The plug-in power socket of a servo motor is bought with a flat flange and no seal of its own. It is screwed to the milled end face of an aluminium connection box, and this part closes the joint to IP65.
- Socket flange: 62 x 46 mm, corners 4 mm.
- Behind the flange a 35 mm round body enters a 36 mm hole in the box.
- Four M4 screws, 53 x 32 mm apart, centred on the hole.
- The box face ends 0.5 mm beyond one long side of the flange.
- Cable pull may rock the flange slightly; vibration from the machine.
- 300 needed a year.

Since the box face ends just beyond the flange, the gasket has to stop with the flange: 62 x 46 mm with 4 mm corners. The opening is 36 mm, like the hole in the box, so the socket's 35 mm body passes with 0.5 mm all round.

The narrowest sealing strip is 5 mm, above and below the opening. The four 4.5 mm screw holes lie out in the corners, more than 10 mm of card away from it, so they don't cut into the seal.

Gasket card 0.5 mm thick fills the tool marks of a milled face. A soft, thick rubber sheet would let the flange rock when someone pulls at the cable, and the M4 screws would work loose. The shape is cut by laser straight from the sheet.

The part in CadQuery (millimetres):

```python
"""Power socket gasket."""

import cadquery as cq

GASKET = 0.5
CLEARANCE = {3: 3.4, 4: 4.5, 5: 5.5, 6: 6.6, 8: 9, 10: 11, 12: 13.5, 20: 22}
POWER_HOLE = 36
POWER_FLANGE = (62, 46, 4)
POWER_SCREWS = [(x * 26.5, y * 16) for x in (1, -1) for y in (1, -1)]
length, width, corner = POWER_FLANGE
hole = POWER_HOLE
screws = POWER_SCREWS
d = 4

result = (
    cq.Workplane("XY")
    .box(length, width, GASKET, centered=(True, True, False))
    .edges("|Z")
    .fillet(corner)
    .faces(">Z")
    .workplane(origin=(0, 0, GASKET))
    .hole(hole)
    .pushPoints(screws)
    .hole(CLEARANCE[d])
)
```
